- A fixed tube on the robot's hull. A sprung arm swings 14° about its outside, and a 25 mm drive shaft turns inside it at 200 rpm.
- Datum: the hull's outer mounting face. Distances run outward.
- Hull: 70.2 mm bore, free to 3 mm deep; four M8 screws on an 85 mm circle; a gasket that settles to 0.9 mm.
- The arm's acetal bushes have a nominal 55 mm bore and lie at 17–37 and 137–157 mm. Their flanges end at 15 and 159 mm, and the arm must be held endways there.
- Shaft bearings, 25 × 47 × 12: at 10–22 and 145–157 mm. The shaft is 30 mm across between them.
- Shaft seal, 30 × 47 × 7: at 158–165 mm.
- A chain sprocket starts at 166 mm.
- Load: 5 kN across the axis, midway between the bushes.
- Mud and water outside. 100 needed a year.

Everything hangs from one end, so bending at the flange decides the section. I turn the tube from 6061-T6 hollow bar and hard anodise it, which gives the dry bushes a hard surface to run on.

The weakest place is just outside the flange, where the 54.9 mm outside lies over the inner bearing's seat and leaves 4 mm of wall. The load's lever there is 72 mm: 5,000 × 72 / 7,530 mm³ = 48 MPa, about a fifth of yield.

- A 70 mm spigot enters the hull by 2.5 mm and centres the tube.
- The flange is 104 mm across and 9 mm thick, with four 9 mm holes.
- A 66 mm shoulder stops the arm inward, and a groove for a 55 mm circlip holds it outward, with 0.2 mm of play at each end.
- Both bearing seats are 46.98 mm, a light press. The outer one runs on to take the seal.
- Between them a 40 mm bore clears the shaft.

The model, in build123d:

```python
"""Pivot tube. z runs outward, from midway between the arm's bushes; the hull's mounting face is at z = -87."""

import math
from build123d import *

CLEAR = {3: 3.4, 4: 4.5, 5: 5.5, 6: 6.6, 8: 9, 10: 11, 12: 13}
EDGE, PRESS_LEAD = 0.5, 2  # lead-in chamfer, and the taper before a press fit
PLAY = 0.2  # end play
RUN = 0.05  # running clearance


def polar(centre, radius, angle):
    return centre[0] + radius * math.cos(math.radians(angle)), centre[1] + radius * math.sin(math.radians(angle))


def bearing_of(a, b):
    return math.degrees(math.atan2(b[1] - a[1], b[0] - a[0]))


def circle_of(count, diameter, first=0):
    return [polar((0, 0), diameter / 2, first + k * 360 / count) for k in range(count)]


TRACK_Y = 260
HULL_Y = 170
HULL_W = HULL_Y - TRACK_Y
DOUBLER = 3
SEAT_W = HULL_W + DOUBLER
BEARINGS = {6001: (12, 28, 8, 17.1), 6002: (15, 32, 9, 20.4), 6005: (25, 47, 12, 32)}
SEAT_FIT = 0.02  # N7
SEATS = {number: sizes[1] - SEAT_FIT for number, sizes in BEARINGS.items()}
CHEEK_W = 55
CHEEK = 15
CHEEK_BORE = 68
CHEEK_OUT = CHEEK_W + CHEEK
BEARING_W, INNER_BEARING_W = CHEEK_OUT - BEARINGS[6005][2], -65
TUBE_D, TUBE_BORE, TUBE_FLANGE_D, TUBE_FLANGE, TUBE_END = 55, 40, 104, 9, 78
TUBE_SQUEEZED = 0.9
TUBE_SCREWS = circle_of(4, 85, 45)
SWING_BUSH_FLANGE = 2
THRUST_W = CHEEK_OUT + SWING_BUSH_FLANGE + PLAY
CLIP_D = 52
CLIP_GROOVE = 2.15
GEARBOX_PILOT = 70


def tangent(a, b):
    """The outward normal's angle, and both ends, of the line that runs anticlockwise from circle a to circle b (x, y, radius)."""
    normal = bearing_of(a, b) - math.degrees(math.acos((a[2] - b[2]) / math.dist(a[:2], b[:2])))
    return normal, polar(a, a[2], normal), polar(b, b[2], normal)


def wrapped(circles):
    """The face inside a band that is laid anticlockwise round circles; a negative radius is a hollow, and 0 a corner."""
    runs = [tangent(a, b) for a, b in zip(circles, circles[1:] + circles[:1])]
    edges = []
    for circle, before, after in zip(circles, runs[-1:] + runs, runs):
        if circle[2]:
            sweep = (after[0] - before[0]) % 360 - 360 * (circle[2] < 0)
            edges.append(Edge.make_three_point_arc(before[2], polar(circle, circle[2], before[0] + sweep / 2), after[1]))
        edges.append(Edge.make_line(after[1], after[2]))
    return Face(Wire(edges))


def turns(corners):
    """At each corner of a closed outline: the heading into it, and how far it turns left."""
    ways = [bearing_of(a, b) for a, b in zip(corners, corners[1:] + corners[:1])]
    return [(a, (b - a + 180) % 360 - 180) for a, b in zip(ways[-1:] + ways, ways)]


def mitred(corner, heading, turn, by):
    return polar(corner, by / math.cos(math.radians(turn / 2)), heading + turn / 2 + 90)


def rounded(corners):
    """The face inside corners (x, y) or (x, y, radius)."""
    if sum(turn for _, turn in turns(corners)) < 0:
        corners = corners[::-1]
    radii = [math.copysign(c[2], t[1]) if len(c) > 2 else 0 for c, t in zip(corners, turns(corners))]
    return wrapped([(*mitred(c, *t, r), r) for c, t, r in zip(corners, turns(corners), radii)])


def stepped(steps, out=1):
    """The (radius, z) line of diameters given as start, (d, to), (d, to) ...; out is -1 for a bore. Corners that stand proud get a lead-in."""
    start, rows = steps[0], steps[1:]
    line, ends = [], [start] + [row[1] for row in rows]
    for k, (d, to) in enumerate(rows):
        rises = [out * (d - rows[j][0]) / 2 if 0 <= j < len(rows) else 9 for j in (k - 1, k + 1)]
        first, last = [(EDGE, EDGE) if rise > 1.2 and to - ends[k] > 1.9 else (rise, PRESS_LEAD) if 0 < rise < 0.2 else (0, 0) for rise in rises]
        line += [(d / 2 - out * first[0], ends[k]), (d / 2, ends[k] + first[1]), (d / 2, to - last[1]), (d / 2 - out * last[0], to)]
    return line[:1] + [point for before, point in zip(line, line[1:]) if math.dist(before, point) > 1e-6]


def half_section(outside, inside=None):
    bore = stepped(inside, -1)[::-1] if inside else [(0, outside[-1][1]), (0, outside[0])]
    return Plane.XZ * rounded(stepped(outside) + bore)


TUBE_START = SEAT_W + TUBE_SQUEEZED
TUBE_PILOT_W = HULL_W + EDGE
PIVOT_TUBE = dict(outside=[TUBE_PILOT_W, (GEARBOX_PILOT, TUBE_START), (TUBE_FLANGE_D, TUBE_START + TUBE_FLANGE), (CHEEK_BORE - 2, -THRUST_W), (TUBE_D - 2 * RUN, THRUST_W), (CLIP_D, THRUST_W + CLIP_GROOVE), (TUBE_D - 2 * RUN, TUBE_END)],
                  inside=[TUBE_PILOT_W, (SEATS[6005], INNER_BEARING_W), (TUBE_BORE, BEARING_W), (SEATS[6005], TUBE_END)])

with BuildPart() as part:
    revolve(half_section(**PIVOT_TUBE), Axis.Z)
    with Locations(*TUBE_SCREWS):
        Hole(CLEAR[8] / 2)

result = part.part
```
